This is the lower of two sprung arms in hand tweezers for silicon wafers. The datum is the front of the heel joint, on the joint face.

- Heel: joined face to face with the opposite arm over 10 mm behind the datum, about 11 mm wide, round-ended, flush. The opposite arm curves away symmetrically.
- Wafer: 150 mm, 0.675 mm thick. At rest its back lies on a plane rising forward at 18°. Its rim stops 111.7 mm ahead and 7.0 mm below.
- Support reaches at most 10 mm under the wafer, and must slide beneath one lying on a bench.
- Load on the support's front edge: 4.8 N.
- Fingers press 50 mm ahead. At most 3 N moves the jaw 3.5 mm; 70 N leaves no set.
- Room: 8.5 mm below the joint face, 25 mm wide.
- Jaw at 350 °C; water, isopropanol, acetone.
- 5,000 a year.

The arm has to be soft near the heel, stiff under the fingers and thin at the wafer. I blank it from 1.25 mm quarter-hard stainless 316L strip and mill the outer face down to 0.6 mm at the heel and leaf and 0.5 mm at the jaw.

The leaf curves outward 5° over 16 mm. Pressed flat against the opposite arm, it carries 193,000 × 0.6 / (2 × 183) = 316 MPa, below the 500 MPa yield. Two 2° bends turn the arm back to stay within its room.

A 2.3 mm step stops the rim. Ahead of it runs a paddle 8.7 mm long and 20 mm wide. The 4.8 N on its edge gives 4.8 × 8.7 / 0.83 = 50 MPa at the step.

To slip under a wafer, the rounded nose is ground from below at 3° to 0.2 mm, then chamfered on top to about 0.1 mm. Coined grooves grip the fingers on the thick zone only, clear of the leaf.

The model, in CadQuery:

```python
"""Lower arm. Paddle and step take the back and rim of a SEMI M1 wafer, 150 x 0.675.

Drawn upside down: the origin is the front of the heel joint, on the joint face; the jaw lies toward -x, the underside toward +z.
"""

import cadquery as cq
from math import cos, radians, sin, tan

LENGTH = 130
HEEL_LENGTH = 10
TIP_X = HEEL_LENGTH - LENGTH
GRIP_T = 1.25
LEAF_T = 0.6
JAW_T = 0.5
HEAD_X, SHANK_X = -106, -89
GRIP_X, LEAF_X = -29, -16
BOW = [(0, -LEAF_X, 5), (-26, 3, -2), (-76, 3, -2)]
JAW_WIDTH = 20
BEND_R, CORNER_R = 0.5, 0.3
STEP_X, STEP, PADDLE_LENGTH, PADDLE_TILT = -111, 2.3, 8.7, 18
NOSE_R = 34
NOSE_T, NOSE_ANGLE = 0.2, 3  # the paddle is ground from below to a wedge that slips under the wafer
EDGE_T, EDGE_ANGLE = 0.1, 20  # a chamfer on top leads the wafer's rim up; the edge is polished round
SHOULDER = (-108, JAW_WIDTH / 2, CORNER_R)
FLARE = (-104.5, 4.6, 12)
NECK = (-92, 3.1, 70)
SWELL = (-50, 6.1, 200)
WAIST = (-19, 4.5, 200)
HEEL = (HEEL_LENGTH, 5.6, 5.3)
SIDE = [SHOULDER, FLARE, NECK, SWELL, WAIST, HEEL]
GROOVES, GROOVE_X, GROOVE_PITCH = 39, -68.5, 1
GROOVE_WIDTH, GROOVE_DEPTH = 0.5, 0.2
BEVEL_WIDTH, BEVEL_DEPTH = 0.5, 0.35
BEVEL_STATIONS = range(HEAD_X, HEEL_LENGTH, 5)


def turned(v, angle):
    """The flat vector v, turned counterclockwise by `angle` degrees."""
    c, s = cos(radians(angle)), sin(radians(angle))
    return cq.Vector(c * v.x - s * v.y, s * v.x + c * v.y)


def bow(x, above=0):
    """Where the bends take the point (x, z) of the flat arm that lies so far above its inner face."""
    point = cq.Vector(x, above)
    for start, length, angle in reversed(BOW):
        run = min(max(start - x, 0), length)
        centre = cq.Vector(start, length / radians(angle))
        point = centre + turned(point + cq.Vector(run, 0) - centre, -angle * run / length)
    return point


def thickness(x):
    """Each ramp between two zones is an S of two equal curves."""
    t = LEAF_T
    for start, end, change in ((LEAF_X, GRIP_X, GRIP_T - LEAF_T), (SHANK_X, HEAD_X, JAW_T - GRIP_T)):
        u = min(max((x - start) / (end - start), 0), 1)
        t += change * (2 * u ** 2 if u < 0.5 else 1 - 2 * (1 - u) ** 2)
    return t


def jaw_line(x, wall, length, tilt):
    """Knee, foot and tip of a jaw's middle line; its wall runs outward."""
    knee = bow(x, JAW_T / 2)
    foot = knee + turned(cq.Vector(0, wall), tilt)
    return knee, foot, foot + turned(cq.Vector(-length - JAW_T / 2, 0), tilt)


LOWER_JAW = jaw_line(STEP_X, STEP, PADDLE_LENGTH, PADDLE_TILT)


def plan():
    """A block with the outline of the arm, seen from above, with the round nose at TIP_X."""
    side = [(TIP_X + NOSE_R - (NOSE_R ** 2 - (JAW_WIDTH / 2) ** 2) ** 0.5, JAW_WIDTH / 2, CORNER_R), *SIDE]
    corners = [(x, -y, r) for x, y, r in side] + side[::-1]
    points = [(x, y) for x, y, _ in corners]
    outline = cq.Workplane("XY").polyline(points).threePointArc((TIP_X, 0), points[0]).wire()
    face = cq.Face.makeFromWires(outline.val())
    for x, y, radius in corners:
        corner = min(face.Vertices(), key=lambda v: (v.Center() - cq.Vector(x, y)).Length)
        face = face.fillet2D(radius, [corner])
    return cq.Solid.extrudeLinear(face.translate(cq.Vector(0, 0, -JAW_WIDTH)), cq.Vector(0, 0, 2 * JAW_WIDTH))


def vee(u, z, flare):
    """Corners of a notch whose root is at (u, z); each flank leans out by `flare` per millimetre of height."""
    return [(u, z), (u + flare, z + 1), (u - flare, z + 1)]


def side_view():
    """Workplane for profiles that are extruded by 2 * JAW_WIDTH, across the whole arm."""
    return cq.Workplane("XZ", origin=(0, JAW_WIDTH, 0))


def bent_strip(jaw, trim=0):
    """An arm without its outline: tapered, bowed and bent, with `trim` to spare at each end."""
    knee, foot, tip = jaw
    ramps = (LEAF_X, (LEAF_X + GRIP_X) / 2, GRIP_X, SHANK_X, (SHANK_X + HEAD_X) / 2, HEAD_X)
    stations = sorted({HEEL_LENGTH + trim, *ramps, *(x for start, length, _ in BOW for x in (start, start - length))})

    # heel, leaf, grip and shank: along the inner face to the heel and back along the outer face
    route = [(x, 0) for x in stations] + [(x, 1) for x in stations[::-1]]
    start = bow(stations[0])
    strip = side_view().moveTo(start.x, start.y)
    for (a, side_a), (b, side_b) in zip(route, route[1:]):
        x = (a + b) / 2
        middle = bow(x, (side_a + side_b) / 2 * thickness(x))
        end = bow(b, side_b * thickness(b))
        if (middle - (start + end) / 2).Length < 1e-6:
            strip = strip.lineTo(end.x, end.y)
        else:
            strip = strip.threePointArc(middle, end)
        start = end
    strip = strip.close().extrude(2 * JAW_WIDTH)

    # head and jaw
    line = [bow(HEAD_X, JAW_T / 2), knee, foot, tip + (tip - foot).normalized() * trim]
    ways = [(b - a).normalized() for a, b in zip(line, line[1:])]
    mitres = [turned(a + b, 90) * (JAW_T / 2 / (1 + a.dot(b))) for a, b in zip(ways[:1] + ways, ways + ways[-1:])]
    lower = [p + m for p, m in zip(line, mitres)]
    upper = [p - m for p, m in zip(line, mitres)]
    head = side_view().polyline(lower + upper[::-1]).close().extrude(2 * JAW_WIDTH)
    for corner, radius in (
        (lower[1], BEND_R + JAW_T),
        (upper[1], BEND_R),
        (lower[2], BEND_R),
        (upper[2], BEND_R + JAW_T),
    ):
        head = head.edges(cq.selectors.NearestToPointSelector((corner.x, 0, corner.y))).fillet(radius)
    return strip.union(head)


def coined_strip(jaw, trim=0):
    """The bent strip with its serrations and edge bevels."""
    outline, strip = plan(), bent_strip(jaw, trim)
    for k in range(GROOVES):  # serrations
        groove = vee(GROOVE_X + k * GROOVE_PITCH, GRIP_T - GROOVE_DEPTH, GROOVE_WIDTH / 2 / GROOVE_DEPTH)
        strip = strip.cut(side_view().polyline([bow(x, z) for x, z in groove]).close().extrude(2 * JAW_WIDTH))

    for side in (1, -1):  # edge bevels, which narrow with the leaf and run out on the head's ramp and the heel's round
        sections = []
        for x in BEVEL_STATIONS:
            edge_x = min(x, HEEL_LENGTH / 2)
            across = cq.Edge.makeLine(cq.Vector(edge_x, 0, 0), cq.Vector(edge_x, JAW_WIDTH, 0))
            y = max(v.Y for v in outline.intersect(across).Vertices())
            land = thickness(max(x, SHANK_X)) * (1 - BEVEL_DEPTH / GRIP_T)
            root = bow(x, land - BEVEL_DEPTH / 2)
            notch = vee(side * (y + BEVEL_WIDTH / 2), root.y, BEVEL_WIDTH / BEVEL_DEPTH)
            sections.append(cq.Wire.makePolygon([cq.Vector(root.x, u, z) for u, z in notch], close=True))
        strip = strip.cut(cq.Solid.makeLoft(sections))
    return strip


def nose_plane(angle=0):
    """Through the lower edge of the nose, at `angle` to the paddle; x points to the step and z outward."""
    tip = LOWER_JAW[-1] + turned(cq.Vector(0, NOSE_T - JAW_T / 2), PADDLE_TILT)
    tilt = radians(PADDLE_TILT + angle)
    return cq.Plane(
        origin=(tip.x, 0, tip.y),
        xDir=(cos(tilt), 0, sin(tilt)),
        normal=(-sin(tilt), 0, cos(tilt)),
    )


arm = coined_strip(LOWER_JAW, trim=1).intersect(cq.Workplane(obj=plan()))

# wedge
arm = arm.cut(cq.Workplane(nose_plane(NOSE_ANGLE)).circle(JAW_WIDTH).extrude(JAW_T))

# chamfer round the nose
nose = nose_plane()
rise = tan(radians(EDGE_ANGLE))
chamfer = (
    cq.Workplane(cq.Plane(origin=nose.origin, xDir=nose.xDir, normal=(0, -1, 0)))
    .polyline([(-1, rise - EDGE_T), (1, -rise - EDGE_T), (-1, -rise - EDGE_T)])
    .close()
    .revolve(360, (NOSE_R, 0, 0), (NOSE_R, 1, 0))
)

result = arm.cut(chamfer)
```
